A cable reel on an outdoor robot is braked lightly so that it doesn't overrun, and this piece, 40 a year, passes a wave spring's 45 N on to a felt ring that rubs on the reel's side. It sits round a fixed 23.5 mm neck, in a gap of 5 mm between the neck's flange and the reel, together with the spring, 31 mm across and 2.15 high as fitted, and the felt, 28 by 35 mm and 1.5 thick, which is glued to this piece. A 3 mm pin stands from the flange 19 mm from the axis, the drag is 0.3 N·m, and rain reaches all of it.

The spring touches at a few wave crests and the felt needs even pressure, so a stiff flat disc goes between them. Spring and felt leave 1.35 mm of the gap. I take 1.5 mm sheet, and the felt gives way by the rest.

The disc must slide along the neck but not turn, or it would rub on the spring, instead of the felt on the reel. Its bore is 23.9, loose on the neck, and a 3.4 mm hole fits over the pin, which takes 0.3 / 0.019 = 16 N. An outside of 46 mm leaves 2.3 mm of metal beyond that hole.

304 stays smooth in the wet, so the disc keeps sliding. Laser cutting gives the whole shape, with no further machining.

CAD program (FreeCAD, mm):

```python
"""Drag plate."""

import math
import FreeCAD as App
import Part
from FreeCAD import Vector

Z = Vector(0, 0, 1)
CLEAR = {2: 2.4, 3: 3.4, 4: 4.5, 5: 5.5, 6: 6.6}
REEL_AXLE_FLANGE = 44
REEL_NECK = 23.5
DRAG_PLATE_T = 1.5
DRAG_PIN_AT = (19, 80)


def polar(radius, angle, *rest):
    return (radius * math.cos(math.radians(angle)), radius * math.sin(math.radians(angle)), *rest)


def hole(shape, d, depth, points, way=-Z):
    """Plain holes from the points along way."""
    for p in points:
        shape = shape.cut(Part.makeCylinder(d / 2, depth, Vector(*p), way))
    return shape


# it slides on the axle, and a pin keeps it from turning
part = Part.makeCylinder(REEL_AXLE_FLANGE / 2 + 1, DRAG_PLATE_T)
part = hole(part, REEL_NECK + 0.4, DRAG_PLATE_T, [(0, 0, 0)], Z)
part = hole(part, CLEAR[3], DRAG_PLATE_T, [polar(*DRAG_PIN_AT, 0)], Z)

result = part
Part.show(result)
```
